Between the hard 3 mm back plate of a toy mechanical hand and the skin of the child who wears it goes this padding, 60,000 a year. With X forward from the wrist, where the plate's edge slants from X -0.5 on the little finger's side to X -3 on the thumb's, and Y toward the thumb, it is held by two tongues that point to the wrist at (1.8, 36.4) and (4.3, -40), each 3 mm wide with a 4.6 mm barb in a 10.6 mm notch, and by two 21 x 3 mm pegs at (80.5, 49.5) and (80.3, -44), turned 2 and -3.5 degrees from X; two strap tapes, 6 mm wide, pass through at X 23.4 and 33, Y 53. It must keep clear of a side wall whose inner face is at Y -50.5, of a knuckle guard from X 56.6 on and moving levers beyond it, both between Y -38 and 42, of a hub of 10.3 mm radius at (8.4, 61) whose arm sweeps the room above Y 60, and of a 3 mm wide post foot that reaches down to Y 51.5 at X 54.6.

The part needs to be soft, cheap and easy to hook on, so it is 3 mm EVA foam, cut flat on a steel-rule die.

Behind X 56.1 it covers the whole width of the hand. Ahead of that it splits into two legs that run to X 95 beside the guard and the levers and carry the slots for the pegs. The thumb-side edge steps round the hub, and a 6.5 mm notch clears the post foot. The step, between corners at (14.6, 51) and (19.9, 58.5), passes the turning hub with 0.5 mm to spare. With both corners 0.6 mm further back it would have only 0.04 mm, less than a steel-rule die holds in foam, and some liners would rub on the hub. The edges at Y -50 and X 56.1 leave 0.5 mm to the side wall and the guard too; 0.3 mm more foam there would leave only 0.2 mm, which the die can't hold either. Where the legs begin, the inner corners have a radius of only 0.5 mm, since 1 mm would bring the foam within 0.3 mm of the guard's corners.

At the wrist it ends in two tabs, 10 mm wide, that bend up through the plate's notches. Each has a 3.2 mm slot. The foam stretches over the 4.6 mm barb and closes behind it, so this end needs no fastener.

The peg slots are 21.2 x 3.2 mm, and each tape has its own slot of 6.4 x 3 mm, which keeps the two tapes apart. There is also a 7 mm round hole near the little finger's side.

The model, in FreeCAD:

```python
"""Liner. Its two slotted tabs are bent up and hooked on the plate's tongues."""

import FreeCAD as App
import Part
from FreeCAD import Vector
from math import cos, radians, sin, tan

BOARD = 3
FIT = 0.2
SLOT = BOARD + FIT
LINER = 3
LONG_TAB = 21
WRIST_NOTCHES = ((1.8, 36.4), (4.3, -40))
WRIST_TONGUE = 3
LINER_PEGS = ((80.5, 49.5, 2), (80.3, -44, -3.5))
# The outline keeps 0.5 mm off the hub, the side wall and the knuckle guard, for the die's tolerance in foam
LINER_OUTLINE = [(1.8, 48, 3), (14.6, 51, 6), (19.9, 58.5, 2), (51.5, 58, 3), (51.5, 50.5, 1), (58, 50.5, 1), (58, 57, 2), (95, 56.5, 4), (95, 43, 4), (56.1, 42.5, 0.5),
                 (56.1, -38.5, 0.5), (95, -39.3, 4), (95, -50, 4), (4.3, -50, 1)]
LINER_TAB, LINER_SLOT_END, LINER_TAB_END, LINER_HOLE, LINER_HOLE_AT = 10, 0.1, 4.5, 7, (46, -40)
TAPE_X = 28.2
TAPE_PITCH = 9.6
TAPE_WIDE = 6
TAPE_CROSS = 53


def polar(radius, angle, x=0, y=0):
    return (x + radius * cos(radians(angle)), y + radius * sin(radians(angle)))


def rounded(points, radii):
    """A closed wire through points, each corner rounded."""
    count = len(points)
    arcs = []
    for i, point in enumerate(points):
        before = (point - points[i - 1]).normalize()
        after = (points[(i + 1) % count] - point).normalize()
        half = before.getAngle(after) / 2
        back = radii[i] * tan(half)
        inward = (after - before).normalize()
        middle = point + inward * (radii[i] * (1 / cos(half) - 1))
        arcs.append((point - before * back, middle, point + after * back))
    edges = []
    for i, arc in enumerate(arcs):
        edges.append(Part.Arc(*arc).toShape())
        edges.append(Part.LineSegment(arc[2], arcs[(i + 1) % count][0]).toShape())
    return Part.Wire(edges)


def outline(corners):
    """A sheet of the liner's thickness inside a list of corners."""
    wire = rounded([Vector(x, y, -LINER / 2) for x, y, _ in corners], [c[2] for c in corners])
    return Part.Face(wire).extrude(Vector(0, 0, LINER))


def rounded_slot(length, width, radius, x, y, turn=0):
    """A cutter for a slot with rounded corners, centred on x, y."""
    a, b = length / 2, width / 2
    slot = outline([(-a, -b, radius), (a, -b, radius), (a, b, radius), (-a, b, radius)])
    slot.Placement = App.Placement(Vector(x, y, 0), App.Rotation(Vector(0, 0, 1), turn))
    return slot


TAPES = (TAPE_X - TAPE_PITCH / 2, TAPE_X + TAPE_PITCH / 2)


def liner_plan():
    """The liner's flat part, which ends at the wrist where its two tabs curl up."""
    (rear_x, rear_y), (heel_x, heel_y) = WRIST_NOTCHES
    clear = LINER_TAB / 2 + BOARD
    plan = outline([*LINER_OUTLINE, (heel_x, heel_y + clear, 1), (-1.5, heel_y + clear, 1.5), (-3.8, rear_y - clear, 1.5), (rear_x, rear_y - clear, 1)])
    holes = [rounded_slot(LONG_TAB + FIT, SLOT, 0.5, x, y, turn) for x, y, turn in LINER_PEGS]
    holes += [rounded_slot(TAPE_WIDE + 0.4, BOARD, 1, x, TAPE_CROSS) for x in TAPES]
    holes.append(Part.makeCylinder(LINER_HOLE / 2, LINER + 2, Vector(*LINER_HOLE_AT, -LINER / 2 - 1)))
    for hole in holes:
        plan = plan.cut(hole)
    return plan


def liner_tab(x, y):
    """A tab that curls up from the liner's edge at x, with a slot through its bend."""
    inner, outer = LINER, 2 * LINER
    bend_z = outer - LINER / 2
    top = bend_z + LINER_TAB_END

    def at(px, pz):
        return Vector(px, y - LINER_TAB / 2, pz)

    section = Part.Wire([
        Part.Arc(at(x, bend_z - outer), at(*polar(outer, 225, x, bend_z)), at(x - outer, bend_z)).toShape(),
        Part.LineSegment(at(x - outer, bend_z), at(x - outer, top)).toShape(),
        Part.LineSegment(at(x - outer, top), at(x - inner, top)).toShape(),
        Part.LineSegment(at(x - inner, top), at(x - inner, bend_z)).toShape(),
        Part.Arc(at(x - inner, bend_z), at(*polar(inner, 225, x, bend_z)), at(x, bend_z - inner)).toShape(),
        Part.LineSegment(at(x, bend_z - inner), at(x, bend_z - outer)).toShape(),
    ])
    tab = Part.Face(section).extrude(Vector(0, LINER_TAB, 0))
    wide = WRIST_TONGUE + FIT
    slot = Part.makeBox(outer + 2, wide, outer + LINER_SLOT_END + 1,
                        Vector(x - outer - 1, y - wide / 2, bend_z - outer - 1))
    return tab.cut(slot)


liner = liner_plan()
for x, y in WRIST_NOTCHES:
    liner = liner.fuse(liner_tab(x, y))

result = liner.removeSplitter()
Part.show(result)
```
